Three artificial fingers need a rigid mount on the back of a patient's left hand, over a 2 mm felt pad.

1. Datum: the wrist's middle line; X to the thumb, Y to the palm, Z to the fingers. The wrist is 53 x 39 mm; the hand widens to 98 mm at Z 99.
2. Swivel seats: (27.5, -22.5, 83.5), (2.5, -23.5, 85.5), (-21.5, -23.2, 79.5), leaning 16.5, 23.5 and 24.5 degrees to the little finger. Their fronts rise 10 degrees from the Z axis, so that they lie along the back of the hand, and their faces turn 4 degrees to the thumb.
3. Each seat takes an 18 mm disc on a 0.8 mm thrust washer with a 12 mm wide tongue that reaches 18 mm ahead of the axis, a 14 mm wave washer, and from below a sleeve nut with a 5 mm stem and a hexagon 9 mm across flats.
4. A toe under each disc, 9.3 to 12.8 mm ahead of its axis and 2.5 mm thick, must be stopped at 10 degrees each way. Further ahead, at 20.8 to 28.2 mm, a foot on the disc reaches 5 mm below it and must swing free; it runs from 2 mm on the little finger's side of the axis to 7.6 mm on the thumb's.
5. In a full fist each finger tips the front of its seat down with up to 3.5 N m.
6. Webbing 22 x 1.5 mm holds the mount at the wrist.
7. Sweat; 40 a year, each to a patient's shape.

Every hand differs, so the plate is printed in PETG from the patient's own sections. It is solid, because the fingers' loads bend it behind the seats. It prints back upward, so the layers run unbroken from cuff to seats.

The shell is about 3 mm thick at the wrist and up to 6 mm among the seats, 78 mm wide at the knuckles and narrow at the wrist. Local pads thicken it under each seat. A 19 mm pocket takes the disc, with recesses below for both washers. A 1.7 mm floor is left over a hexagon pocket 9.2 mm across flats, which keeps the sleeve nut from turning. The ends of a fan-shaped slot stop the toe.

At the wrist, two wings carry round 4.4 mm bars, each in a 2.4 mm gap 23 mm long. The webbing turns round a bar without a sharp edge.

The part in FreeCAD (millimetres):

```python
"""Back plate."""

import math
import FreeCAD as App
import Part
from FreeCAD import Vector

PLAY = 0.1
ROOM = 0.3
LONG_SHEET = 2.5
BLEND = 2
CORE_Z = -2
CORE_T = LONG_SHEET
# seat, lean
INDEX = ((27.5, -22.5, 83.5), 16.5)
MIDDLE = ((2.5, -23.5, 85.5), 23.5)
THIRD = ((-21.5, -23.2, 79.5), 24.5)
FINGERS = (INDEX, MIDDLE, THIRD)
FINGER_YAW, HAND_PITCH = 4, 10  # the seats lie along the back of the hand, which leans back from the wrist
DISC_D = 18
DISC_T = 6.5
DISC_EDGE = 1
FOOT_Z = 7.6
TOE_FROM, TOE_TO, TOE = 9.3, 12.8, 2.6  # it runs in a slot of the plate, whose ends stop the swivel
SWIVEL = 10
STEM_D = 5
STEM_AF = 9
SEAT_FLOOR = 2.3
BUSH_BORE = STEM_D + PLAY
WAVE_D = 14
WAVE_H = 0.6
THRUST_T, THRUST_SUNK, THRUST_FLOAT, THRUST_END, THRUST_W = 0.8, 0.5, 0.2, 18, 12
WRIST = (-26.5, 26.5, -20, 19, 2.2, 0, 0)
BACK_ROWS = [
    (15, *WRIST), (45, -26.5, 26.5, -19, 19, 2.2, 0, 0), (64, -37, 33, -17.5, 19, 2.7, 0, 0),
    (82, -47, 42, -16.2, 16, 3.4, 0, 0), (99, -52, 46, -18.8, 13, 3.6, 0, 0), (112, -53, 46, -21, 11, 3.6, 0, 0),
]
SHELL_ROWS = [
    (15, *WRIST), (27, *WRIST[:6], 0.4), (45, -26.5, 26.5, -19, 19, 2.4, 0, 1.4), (64, -35, 33, -18.3, 19, 3.4, 0, 1.4),
    (82, -43, 42, -18.8, 16, 4.4, 0, 0), (99, -49, 46, -19.4, 13, 4.4, 0, 0), (112, -51, 46, -21, 11, 4.2, 0, 0),
]
PLATE_T, PLATE_RIM, PLATE_ROUND = 3, 12.5, 1
PAD_T, PAD_WORN = 2, 1.8  # one felt pad lines the plate, squeezed by a tenth
CUFF_Z, CUFF_H, CUFF_HALF, CUFF_FLARE = 19.5, 28, 21.5, 27
PLATE_EDGE = [
    (-29.5, 56), (-33, 68), (-36.5, 82), (-35, 91), (-29.5, 98), (-21, 100.8), (-10, 102), (0, 103.2), (17, 104.5), (30, 105.5),
    (38, 104.5), (41.5, 97), (40.5, 84), (37.5, 72), (33, 62), (29, 54),
]
BORDER, BORDER_STEP = [(-24.5, 48), (-26.5, 58), (-28, 67), (-29, 76), (-28, 85)], 0.8  # a sunk border runs along the little finger's side
SEAT_D, SEAT_RIM = DISC_D + 1, 1.5
WING_AT, WING_TURN = (24.2, -15.7), 46  # the middle of a strap slot, and the wing's slope
STRAP_W = 22
STRAP_SLOT = 2.4
WING_BAR = 4.4
BASE = 94
X, Y, Z = Vector(1, 0, 0), Vector(0, 1, 0), Vector(0, 0, 1)


def seat_plane(finger):
    """The floor under the disc's thrust washer in the back plate."""
    seat, lean = finger
    # x runs up the finger, z points out of the back of the hand
    upright = App.Rotation(Z, -X, -Y, "ZXY")
    turn = App.Rotation(Z, FINGER_YAW) * App.Rotation(Y, -lean) * App.Rotation(X, HAND_PITCH) * upright
    return App.Placement(Vector(*seat), turn) * App.Placement(Vector(0, 0, -THRUST_T), App.Rotation())


def rounded_box(length, width, height, radius, corner):
    """A box with rounded upright edges."""
    box = Part.makeBox(length, width, height, corner)
    return box.makeFillet(radius, [e for e in box.Edges if e.BoundBox.ZLength > height / 2])


def eased(rows, at):
    """The row at this station, on curves that pass through the given rows and never overshoot them."""
    k = min(max(sum(row[0] <= at for row in rows) - 1, 0), len(rows) - 2)
    rates = [[(v - u) / (b[0] - a[0]) for u, v in zip(a, b)] for a, b in zip(rows, rows[1:])]
    slopes = [rates[0], *([2 * p * q / (p + q) if p * q > 0 else 0 for p, q in zip(a, b)] for a, b in zip(rates, rates[1:])), rates[-1]]
    h = rows[k + 1][0] - rows[k][0]
    t = (at - rows[k][0]) / h
    return [(1 + 2 * t) * (1 - t) ** 2 * a + t * (1 - t) ** 2 * h * p + t * t * (3 - 2 * t) * b + t * t * (t - 1) * h * q for a, b, p, q in zip(rows[k], rows[k + 1], slopes[k], slopes[k + 1])]


def spline(points):
    curve = Part.BSplineCurve()
    curve.interpolate(points)
    return curve.toShape()


def closed_spline(points):
    curve = Part.BSplineCurve()
    curve.interpolate(Points=points, PeriodicFlag=True, Parameters=[float(k) for k in range(len(points) + 1)])
    return Part.Wire([curve.toShape()])


def hand_section(row, grow=0.0, count=40):
    """A full oval, hollowed on the palm side and ridged by the tendons on the back."""
    z, x0, x1, y0, y1, fullness, cup, tendons = row
    points = []
    for k in range(count):
        c, s = -math.sin(2 * math.pi * k / count), math.cos(2 * math.pi * k / count)
        r = (abs(c) ** fullness + abs(s) ** fullness) ** (-1 / fullness)
        u, v = c * r, s * r
        relief = cup * math.exp(-((u / 0.45) ** 2)) if v > 0 else tendons * v * v * (1 + math.cos(13 * u)) / 2
        points.append(Vector((x0 + x1) / 2 + ((x1 - x0) / 2 + grow) * u, (y0 + y1) / 2 + ((y1 - y0) / 2 + grow) * v - relief, z))
    return closed_spline(points)


def hand_loft(rows, grow=0.0):
    """Wrist and palm from the first row to the last."""
    foot, top = rows[0][0], rows[-1][0]
    steps = round((top - foot) / 5)
    sections = [hand_section(eased(rows, foot + (top - foot) * k / steps), grow) for k in range(steps + 1)]
    return Part.makeLoft(sections, True, False, False, 8)


def toe_slot():
    """Seen from the finger's back: what the disc's toe sweeps."""
    near, far = TOE_FROM - 2 * ROOM, TOE_TO + 3 * ROOM
    low, high = [[App.Rotation(Z, angle).multVec(Vector(x, y, 0)) for x in (near, far)] for y, angle in ((-CORE_Z - CORE_T, -SWIVEL), (-CORE_Z, SWIVEL))]
    return Part.Face(Part.makePolygon([low[0], low[1], high[1], high[0], low[0]]))


def plate_outline():
    """Seen from the back of the hand, without the wings."""
    cuff_top = CUFF_Z + CUFF_H - 1
    cuff = [(-CUFF_FLARE, cuff_top), (-CUFF_HALF, cuff_top), (-CUFF_HALF, CUFF_Z), (CUFF_HALF, CUFF_Z), (CUFF_HALF, cuff_top), (CUFF_FLARE, cuff_top)]
    edge = [cuff[0], *PLATE_EDGE, cuff[-1]]
    lines = Part.makePolygon([Vector(x, 0, z) for x, z in cuff])
    return Part.Face(Part.Wire(lines.Edges + [spline([Vector(x, 0, z) for x, z in edge])]))


def wing_place(side):
    """At the middle of a strap slot: x runs on round the wrist, y points out of it on the little finger's side (-1)."""
    return App.Placement(Vector(side * WING_AT[0], WING_AT[1], 0), App.Rotation(Z, 90 - side * (90 - WING_TURN)))


BAR_AT = (STRAP_SLOT + WING_BAR) / 2


def seat_pads():
    pads = []
    for finger in FINGERS:
        foot = THRUST_SUNK - 2 * PLATE_T
        width = THRUST_W + 2 * SEAT_RIM
        disc = Part.makeCylinder(DISC_D / 2 - DISC_EDGE, 2 * PLATE_T, Vector(0, 0, foot))
        tongue = rounded_box(THRUST_END + SEAT_RIM, width, 2 * PLATE_T, BLEND + SEAT_RIM, Vector(0, -width / 2, foot))
        pads.append(disc.fuse(tongue).removeSplitter().transformed(seat_plane(finger).toMatrix()))
    inside = plate_outline().makeOffset2D(-ROOM).extrude(Vector(0, -BASE / 2, 0))
    return pads[0].multiFuse(pads[1:]).common(inside).cut(hand_loft(BACK_ROWS, PAD_T + PLATE_T / 2))


def sunk_border():
    top = SHELL_ROWS[-2][0] + 2
    sides = [BORDER[-1], (BORDER[-1][0], top), (-BASE / 2, top), (-BASE / 2, BORDER[0][1]), BORDER[0]]
    lines = Part.makePolygon([Vector(x, 0, z) for x, z in sides])
    outline = Part.Wire([spline([Vector(x, 0, z) for x, z in BORDER])] + lines.Edges)
    border = Part.Face(outline).extrude(Vector(0, -BASE / 2, 0))
    return border.cut(hand_loft(SHELL_ROWS, PAD_T + PLATE_T - BORDER_STEP))


plate = hand_loft(SHELL_ROWS, PAD_T + PLATE_T)
plate = plate.common(plate_outline().translated(Vector(0, -PLATE_RIM, 0)).extrude(Vector(0, -BASE / 2, 0)))
plate = plate.cut(hand_loft(BACK_ROWS, PAD_WORN))
inner, outer = sorted(plate.Faces, key=lambda face: face.Area)[-2:]
plate = plate.makeFillet(PLATE_ROUND, inner.Edges + outer.Edges)
plate = plate.cut(sunk_border())
plate = plate.fuse(seat_pads())

# each seat has a pocket for the disc, recesses for both washers, the toe's slot, room for the disc's foot, and the sleeve nut's hexagon under it
pocket = Part.makeCylinder(SEAT_D / 2, DISC_T, Vector(0, 0, THRUST_SUNK))
pocket = pocket.fuse(Part.makeBox(2 * THRUST_END, SEAT_D - 1, DISC_T, Vector(0, -(SEAT_D - 1) / 2, THRUST_SUNK))).removeSplitter()
thrust = Part.makeCylinder(DISC_D / 2 + 2 * PLAY, THRUST_T + THRUST_FLOAT, Vector(0, 0, -THRUST_FLOAT))
# its tongue carries the disc's lug, which the grip presses down, and clocks the washer in its recess
tongue_w = THRUST_W + 4 * PLAY
tongue = rounded_box(THRUST_END + 2 * PLAY, tongue_w, THRUST_T, BLEND, Vector(0, -tongue_w / 2, 0))
wave = Part.makeCylinder(WAVE_D / 2 + 2 * PLAY, WAVE_H, Vector(0, 0, -WAVE_H))
toe = toe_slot().extrude(Vector(0, 0, -(TOE - THRUST_T + ROOM)))
foot_y = -(CORE_Z + FOOT_Z) / 2
foot_room = rounded_box(THRUST_END, SEAT_D + 1, 2 * DISC_T, BLEND, Vector(THRUST_END + PLAY, foot_y - (SEAT_D + 1) / 2, THRUST_SUNK - 2 * DISC_T))
nut_r = (STEM_AF / 2 + PLAY) / math.cos(math.pi / 6)
corners = [Vector(nut_r * math.cos(k * math.pi / 3), nut_r * math.sin(k * math.pi / 3), -SEAT_FLOOR) for k in range(6)]
nut = Part.Face(Part.makePolygon(corners + corners[:1])).extrude(Vector(0, 0, -2 * DISC_T))
bore = Part.makeCylinder(BUSH_BORE / 2, DISC_T, Vector(0, 0, -DISC_T))
for finger in FINGERS:
    seat = seat_plane(finger).toMatrix()
    for room in (pocket, thrust, tongue, wave, toe, foot_room, nut, bore):
        plate = plate.cut(room.transformed(seat))

# wings with a slot and a round bar for the straps
web_from = -STRAP_SLOT / 2 - PLATE_T
web = Part.makeBox(BAR_AT - web_from, PLATE_T, CUFF_H, Vector(web_from, -PLATE_T / 2, CUFF_Z))
web = web.fuse(Part.makeCylinder(PLATE_T / 2, CUFF_H, Vector(web_from, 0, CUFF_Z))).removeSplitter()
slot = Part.makeCylinder(WING_BAR / 2 + STRAP_SLOT, STRAP_W + 1, Vector(BAR_AT, 0, CUFF_Z + (CUFF_H - STRAP_W - 1) / 2))
bar = Part.makeCylinder(WING_BAR / 2, CUFF_H, Vector(BAR_AT, 0, CUFF_Z))
for side in (-1, 1):
    wing = wing_place(side).toMatrix()
    plate = plate.fuse(web.transformed(wing)).cut(slot.transformed(wing)).fuse(bar.transformed(wing))

result = plate.removeSplitter()
Part.show(result)
```
